The heel of a prosthetic hand's palm needs a cover that goes on from the wrist end, with the thumb already mounted. Datum: wrist centre; x to the fingers, y out of the palm, z to the thumb; mm.

1. Ends flush against the palm cover at x 33.
2. Meets the back cover on a plane at y 11.5 at the wrist, falling 7.7° toward the fingers. That cover has a tongue 0.9 thick and 1.5 high, 1.1 inside the skin.
3. Wrist hub Ø46.6, x 0 to 7.5, radial M2 thread at x 3.8 on the palm side. It goes in after this cover.
4. Frame face y 0.5, M2 thread at x 24, z -17. From x 6 to 16 the frame's root stands up to y 6.
5. The thumb's root, 22.4 wide, swings 90° about a line along x through y 14, z 4. It reaches back to about x 25 and within 7 of that line.
6. The thumb's drive stands at x 30.5 to 48.5, z -3.5 to 12.5. The thumb's lead, 1.6 thick, comes down beside it at about x 33 to 37, z 14.
7. Light knocks; 120 a year.

The thumb is in place before this cover, so the cover has to slide in under it. I leave the opening for the thumb's drive unclosed at the x 33 edge, with 0.8 mm beside the drive, and the shell passes round it from the wrist. From x 31 the opening runs on to z 18.5 for the thumb's lead. The shell comes in 5.8 mm high, so that its screw post clears the frame's root, and sinks once the post is past it.

A well starting at x 22 gives the swinging root its room. Its wall is 1.3 mm, thinner than the 2 mm skin. Skin, well and screw post form one piece with undercuts, and 120 a year don't repay a mould with slides, so it is sintered PA12, painted.

Along the seam only the outer 0.9 mm of wall remains, which laps over the back cover's tongue. One countersunk screw holds the shell to the hub. A pan-head screw sits deep in a 6.6 mm post, with 2 mm of nylon between its head and the frame.

CAD program (build123d, mm):

```python
"""Heel shell."""

import functools
import math
from build123d import *

KNUCKLES = ((73.5, -7, 28), (77, -12, 8), (75, -12, -12), (74, -9, -32))
SWING_AT = (39.5, 14, 4)
SWING_RANGE = (-20, 70)
MOTOR_FACE = 7.5
CAP_HEAD_L = 1.5
HOUSING_W = 15
POCKET_W = 11.4
SWING_BACK = 13.5
SWING_END = 8.5
PRINT_PLAY = 0.2
WRIST_R, SEAM_GAP = 27, 0.2
PALM_ROWS = ((0, -26.5, 26.5, -26.5, 26.5, 2, 2, 0), (6, -25.7, 26.5, -27, 28.5, 2.05, 2.1, 0), (13, -23.8, 26.5, -29.5, 33.5, 2.35, 2.6, 1), (21, -22.8, 26.5, -33, 38, 2.65, 2.9, 2),
             (30, -22.8, 24, -36, 40.5, 2.95, 3.2, 2), (41, -23.4, 17.5, -39, 41, 3.3, 3.6, 0), (50, -24.2, 16.5, -41, 41, 3.8, 3.8, -2), (56, -24.8, 16, -42.2, 41, 4.1, 4, -3))
BROW = ((-43, 62), (-24, 62.5), (-11, 61), (-2, 66), (8, 66), (17, 66), (29, 61), (35, 61.5), (39, 64), (41, 68))
BROW_W, PALM_FRONT, PALM_WALL = (5, 3.2), 59.8, 2
SEAM_Y, SEAM_SLOPE, HEEL_END, LIP_H = 11.5, 7.7, 33, 1.5
PRY_AT, PRY_D = (65, 39.8), 2.4  # x and floor of the notch where the seam meets the rim
WELL = ((14, -12), (60, -12), (60, 60), (-12.3, 60), (-12.3, 14), (-6, 4), (4, -6))  # room for the thumb's root
WELL_X, WELL_R, WELL_WALL = (22, 75), 4.5, 1.3  # the well runs out through the front wall, where the thumb lies in the key grip
DISH_AT = 27
DISH_L = 28
DISH_W = 21
BUTTON_X = 31
BUTTON_SEAT = -20.2
BUTTON_BOARD_Y = -17
BUTTON_SCREWS = (-11, 11)
BACK_SCREW = (55.8, -0.5)
PALM_SCREWS = ((54, -23), (53.5, -4.8))
HEEL_SCREW, HEEL_SCREW_SEAT = (24, -17), 2.5
POST_D = 6.6
PAD_AT = (49.5, -18)
PAD_SIZE = (16, 22)
PAD_Y = 15.8
LAMP_AT, LAMP_LEAN = (17.2, 2, 32.4), 35
WRIST_SCREW_X, WRIST_SCREW_R = 3.8, (26.6, 27.4, 26.2, 26.8)
QUARTERS = (0, 90, 180, 270)
FRAME_BACK = -4
FRAME_FRONT = 6
FRAME_END = 57.8
FRAME_WEB = SWING_AT[1] - SWING_BACK
PLATE_D = 46.6
PLATE_FLATS = 45
PLATE_FRONT = 7.5
BELOW = (Align.CENTER, Align.CENTER, Align.MAX)
ABOVE = (Align.CENTER, Align.CENTER, Align.MIN)


def polar(r, angle):
    return r * math.cos(math.radians(angle)), r * math.sin(math.radians(angle))


def level(y):
    """The plane at that y, drawn in x and z; it faces the back of the hand."""
    return Plane.XZ.offset(-y)


def radial(x, r, angle):
    """A seat on the forearm that faces outward; angle 0 is the palm side, 90 the thumb side."""
    return Plane((x, *polar(r, angle)), (1, 0, 0), (0, *polar(1, angle))).location


def blend(rows, x):
    """The row at x, on curves that pass through the given rows and never overshoot them."""
    x = min(max(x, rows[0][0]), rows[-1][0])
    rates = [[(v - u) / (b[0] - a[0]) for u, v in zip(a, b)] for a, b in zip(rows, rows[1:])]
    slopes = [rates[0], *([2 * p * q / (p + q) if p * q > 0 else 0 for p, q in zip(a, b)] for a, b in zip(rates, rates[1:])), rates[-1]]
    k = max(i for i in range(len(rates)) if rows[i][0] <= x)
    h = rows[k + 1][0] - rows[k][0]
    t = (x - rows[k][0]) / h
    return [(1 + 2 * t) * (1 - t) ** 2 * a + t * (1 - t) ** 2 * h * p + t * t * (3 - 2 * t) * b + t * t * (t - 1) * h * q
            for a, b, p, q in zip(rows[k], rows[k + 1], slopes[k], slopes[k + 1])]


def girth(x, y0, y1, z0, z1, back, pad, mid, count):
    """Points round a section at x; a fullness of 2 is an ellipse, 4 nearly a rounded box."""
    points = []
    for k in range(count):
        c, s = polar(1, 360 * k / count - 45)
        n = pad if c > 0 else back
        r = (abs(c) ** n + abs(s) ** n) ** (-1 / n)
        points.append(Vector(x, mid + r * c * (y1 - mid if c > 0 else mid - y0), (z0 + z1) / 2 + r * s * (z1 - z0) / 2))
    return points


def lofted(girths):
    """A smooth solid through the girths, whose first and last lie flat across X."""
    skin = Face.make_surface_from_array_of_points([[*g, g[0]] for g in girths], tol=0.04, min_deg=3, max_deg=3)
    ends = [Face(Wire([edge])) for edge in skin.edges() if (edge @ 0 - edge @ 1).length < 0.001]
    return Solid(Shell([skin, *ends])).fix()


@functools.cache
def palm_body(wall=0):
    """The palm's skin with the rolled rim over the knuckles, or with wall the room under it."""
    def row(x):
        r, a, b = blend(PALM_ROWS, x), blend(PALM_ROWS, x - 1), blend(PALM_ROWS, x + 1)
        return [x, *(r[i] + wall * math.hypot(1, (b[i] - a[i]) / 2) * (1 if i % 2 else -1) for i in range(1, 5)), *r[5:]]

    first, last = (-1, PALM_FRONT - 0.8 * wall) if wall else (0, PALM_ROWS[-1][0])
    girths = [girth(*row(first + (last - first) * k / 45), 128) for k in range(46)]
    if not wall:
        x, y0, y1, z0, z1, *shape = row(last)
        least = min(b[1] for b in BROW)
        reach = [least + (blend(BROW, p.Z)[1] - least) * blend(((0, 1), (4, 1), (y1 - 2, 0), (y1, 0)), p.Y)[1] for p in girths[-1]]
        for t in (k / 24 for k in range(1, 25)):  # the rim rolls forward, inward and back to the front wall
            dy, dz = (t * t * (2.4 - 1.4 * t) * w for w in BROW_W)
            points = girth(x, y0 + dy, y1 - dy, z0 + dz, z1 - dz, *shape, 128)
            girths.append([Vector(x + (PALM_FRONT - x) * t + 4 * t * (1 - t) * (r - (x + PALM_FRONT) / 2), p.Y, p.Z) for p, r in zip(points, reach)])
    return lofted(girths)


def outline(points, radius=0):
    """A polygon with rounded corners."""
    with BuildSketch() as sketch:
        area = sum(a[0] * b[1] - a[1] * b[0] for a, b in zip(points, (*points[1:], points[0])))
        Polygon(*(points if area > 0 else points[::-1]), align=None)
        if radius:
            fillet(sketch.vertices(), radius)
    return sketch.sketch


def turned(*points):
    """Half a section through the Z axis, from (diameter, z) corners."""
    return Plane.XZ * outline([(d / 2, z) for d, z in points])


def countersunk(d, depth):
    """The seat of an ISO 10642 screw whose head's top lies at the origin."""
    head, hole = 2.24 * d + 0.04, 1.12 * d
    return Solid.revolve(turned((0, 4), (head, 4), (head, 0.02), (hole, 0.02 - (head - hole) / 2), (hole, -depth), (0, -depth)).face(), 360, Axis.Z)


LAMP = Pos(*LAMP_AT) * Rot(0, -LAMP_LEAN, 0)
WRIST_SCREWS = [radial(WRIST_SCREW_X, r, angle) for r, angle in zip(WRIST_SCREW_R, QUARTERS)]


def seam(lift=0):
    """The parting of back and palm; it faces the palm."""
    return Plane((0, SEAM_Y, 0), (0, 0, 1), (*polar(1, 90 - SEAM_SLOPE), 0)).offset(lift)


def thumb_well(wall=0):
    with BuildPart() as well:
        with BuildSketch(Plane((WELL_X[0] - wall, *SWING_AT[1:]), (0, *polar(1, SWING_RANGE[0])), (1, 0, 0))):
            add(outline(WELL, WELL_R + 2))
            if wall:
                offset(amount=wall)
        extrude(amount=WELL_X[1] - WELL_X[0] + 2 * wall)
        fillet(well.edges().filter_by(Plane.YZ), WELL_R + wall)
    return well.part


def hub_outline(play=0):
    """The wrist plate's hub; the back shell slides off along its two flats."""
    with BuildSketch() as sketch:
        Circle(PLATE_D / 2 + play)
        Rectangle(2 * PLATE_D, PLATE_FLATS + 2 * play, mode=Mode.INTERSECT)
    return sketch.sketch


@functools.cache
def palm_wall():
    """The closed skin from which the three shells are cut."""
    with BuildPart() as room:
        add(palm_body(PALM_WALL))
        add(thumb_well(WELL_WALL), mode=Mode.SUBTRACT)
        with BuildSketch(Plane.YZ.offset(PLATE_FRONT - 1)):  # collar that bears on the wrist plate
            Circle(2 * WRIST_R)
            add(hub_outline(PRINT_PLAY), mode=Mode.SUBTRACT)
        extrude(amount=-10, mode=Mode.SUBTRACT)
        with BuildSketch(level(BUTTON_SEAT)), Locations((DISH_AT, 0)):
            SlotOverall(DISH_L + 3.6, DISH_W + 3.6)
        with BuildSketch(level(BUTTON_BOARD_Y)), Locations(*((BUTTON_X, z) for z in BUTTON_SCREWS)):
            Circle(2.9)
        with BuildSketch(level(FRAME_BACK)), Locations(BACK_SCREW):
            Circle(POST_D / 2)
        extrude(amount=30, mode=Mode.SUBTRACT)
        with BuildSketch(level(PAD_Y - 1.5)), Locations(PAD_AT):
            RectangleRounded(PAD_SIZE[0] + 3, PAD_SIZE[1] + 3, 5.5)
        with BuildSketch(level(FRAME_FRONT)), Locations(*PALM_SCREWS):
            Circle(POST_D / 2)
        with BuildSketch(level(FRAME_WEB)), Locations(HEEL_SCREW):
            Circle(POST_D / 2)
        extrude(amount=-30, mode=Mode.SUBTRACT)
        with Locations(LAMP * Pos(0, 0, 1)):
            Cylinder(3.2, 6, align=ABOVE, mode=Mode.SUBTRACT)
    with BuildPart() as wall:
        add(palm_body())
        add(thumb_well(), mode=Mode.SUBTRACT)
        add(room.part, mode=Mode.SUBTRACT)
        with BuildSketch(Plane.YZ.offset(FRAME_END - 1)), Locations((FRAME_FRONT - 1, 0)):
            for x, y, z in KNUCKLES:  # stems, knobs and leads
                with Locations((0, z)):
                    RectangleRounded(FRAME_FRONT + 4.2 - y, POCKET_W, 1, align=(Align.MAX, Align.CENTER))
        extrude(amount=PALM_FRONT - FRAME_END + 1.2, mode=Mode.SUBTRACT)
        with Locations(*WRIST_SCREWS):
            add(countersunk(2, 6), mode=Mode.SUBTRACT)
        with Locations((PRY_AT[0], SEAM_Y - PRY_AT[0] * math.tan(math.radians(SEAM_SLOPE)), PRY_AT[1])):
            Cylinder(PRY_D / 2, PALM_WALL, align=ABOVE, mode=Mode.SUBTRACT)
    return wall.part


def lip_room(wall, lift):
    """What lies within the outer half of the wall, from the back up to lift beyond the seam: there the back shell's lip stands."""
    with BuildPart() as lip:
        add(palm_body(wall))
        split(bisect_by=seam(lift), keep=Keep.BOTTOM)
        with Locations((PLATE_FRONT + 1.1 * wall, 0, 0)):
            Box(FRAME_END - PLATE_FRONT - 3 - 2.2 * wall, 100, 100, align=(Align.MIN, Align.CENTER, Align.CENTER), mode=Mode.INTERSECT)
    return lip.part


def largest(part):
    return part.solids().sort_by(SortBy.VOLUME)[-1]


@functools.cache
def palm_side():
    with BuildPart() as behind:
        with Locations(seam(SEAM_GAP / 2)):
            Box(200, 200, 50, align=BELOW)
        add(lip_room(PALM_WALL / 2 - 0.1, LIP_H + SEAM_GAP))
        with BuildSketch(level(FRAME_WEB - 1)):  # the posts and the well stay whole
            add(outline(((20, -23), (40, -27), (FRAME_END + 0.2, -27), (FRAME_END + 0.2, 31), (20, 31))))
        extrude(amount=-30, mode=Mode.SUBTRACT)
    with BuildPart() as side:
        add(largest(palm_wall() - behind.part))
        with BuildSketch(level(0)), Locations((SWING_AT[0], SWING_AT[2] + (SWING_END - MOTOR_FACE) / 2)):
            Rectangle(HOUSING_W + 2 * CAP_HEAD_L + 1, SWING_END + MOTOR_FACE + 1.6)
            with Locations((-3.5, SWING_END + 2)):
                RectangleRounded(10, 7, 1.5)  # the thumb's lead
        extrude(amount=-30, mode=Mode.SUBTRACT)
    return side.part


with BuildPart() as shell:
    add(palm_side())
    split(bisect_by=Plane.YZ.offset(HEEL_END - SEAM_GAP / 2), keep=Keep.BOTTOM)
    with Locations(-level(HEEL_SCREW_SEAT + 20)), Locations((HEEL_SCREW[0], -HEEL_SCREW[1])):
        CounterBoreHole(2.4 / 2, 4.4 / 2, 20, 30)

result = shell.part
```
